When a short circuit above a trip point of 1,000 to 2,000 A flows in a DC breaker's trip coil, this moving armature is pulled 3.4 mm onto a fixed steel core and drives a plastic striker, which frees the latch. Distances run from the core's face: at rest the armature's far end lies against a plastic tube's end wall at 13 mm, where the bore is 5.4 mm wide, and the bore widens towards the core. A spring 3.3 mm in outside diameter stands on the core and presses the striker's collar, 3.3 mm wide and 1 mm thick, against the armature, with the collar's near side at 10.5 mm; the force grows from 3.7 to 5 N over the stroke, and the striker's 2.2 mm rod leaves through the far end. Production is 400,000 a year, for enclosed indoor use without service.

The spring is 10.5 mm long at rest, yet the gap to the core is only 3.4 mm, so the armature has to be a cup with the spring inside it. When it lands, the spring still has 7.1 mm. C10C steel carries flux well and suits backward extrusion on a cold header; the rod's hole is pierced and the part nickel plated. The outside is 5.2 mm, about 0.1 mm a side clear of the tube at its tightest, and the length is 13 − 3.4 = 9.6 mm. A 3.5 mm bore, 8.1 mm deep, clears spring and collar by 0.1 mm a side. The wall left is 0.85 mm thick, a ring of 11.6 mm². Holding 5 N over that ring takes √(2 × 4π×10⁻⁷ × 5 / 11.6×10⁻⁶) = 1.0 T, which this steel carries without saturating. The 1.5 mm floor pushes the collar, and its 2.4 mm hole passes the rod.

CAD program (build123d, mm):

```python
"""Plunger. Its open end is at z = 0, at rest 3.4 mm from the core's face; z runs away from the core."""

from build123d import *

PLUNGER_D, PLUNGER_L, PLUNGER_BORE, PLUNGER_DEPTH = 5.2, 9.6, 3.5, 8.1
HAMMER_D = 2.2


def poly(*points, r=0):
    with BuildSketch() as sketch:
        with BuildLine():
            Polyline(*points, close=True)
        make_face()
        if r:
            fillet(sketch.vertices(), r)
    return sketch.sketch


def revolved(*profile, plane=Plane.XZ):
    with BuildPart() as p:
        revolve(plane * poly(*profile), Axis((0, 0, 0), plane.y_dir))
    return p.part


PLUNGER = [(HAMMER_D / 2 + 0.1, PLUNGER_DEPTH), (PLUNGER_BORE / 2, PLUNGER_DEPTH), (PLUNGER_BORE / 2, 0), (PLUNGER_D / 2, 0),
           (PLUNGER_D / 2, PLUNGER_L - 0.3), (PLUNGER_D / 2 - 0.3, PLUNGER_L), (HAMMER_D / 2 + 0.1, PLUNGER_L)]

result = revolved(*PLUNGER)
```
